- Sits on the elbow shaft of a small robot arm and keeps a belt pulley at its height above the lower bearing.
- Shaft: 20 mm, running through.
- Lower neighbour: the inner ring of a 6804 bearing (20 × 32 × 7 mm), 23.8 mm across at its face. The outer ring stands still and must not be touched.
- Upper neighbour: the pulley's flat face, 15.5 mm above that bearing.
- A lock nut at the shaft's end clamps the whole stack; allow 2 kN. Everything in the stack turns together.
- Yearly need: 25. Moving mass at the elbow should stay low.

Only the two end faces matter: if they are not parallel, the nut bends the shaft and the bearings run crooked. So the ring is turned, bored, faced and parted off to 15.5 mm in one chucking, which cuts both faces square to the same axis; gripping it again for the second face could tilt that. Only the burr is then taken off by hand.

The bore is 20.1 mm. With 0.1 mm of play it slides over the shaft and leaves the centring to bearing and pulley. The outside is 23.5 mm, just inside the inner ring's face, so it presses on nearly the full width available and never rubs the outer ring.

That leaves a wall of 1.7 mm and an area of 116 mm². At 2 kN the pressure is 17 MPa, which 6061 aluminium bears easily, at a third of steel's weight.

The part in CadQuery (millimetres):

```python
"""Long spacer."""

import cadquery as cq

UPPER_Z = (12, 57)
BELT_Z = 41
PULLEY_HALF = 6.5
THIN_BEARING = (20, 32, 7)

length = BELT_Z - PULLEY_HALF - UPPER_Z[0] - THIN_BEARING[2]

ring = (
    cq.Workplane("XY")
    .circle((THIN_BEARING[0] + 3.5) / 2)
    .circle((THIN_BEARING[0] + 0.1) / 2)
    .extrude(length)
)

result = ring
```
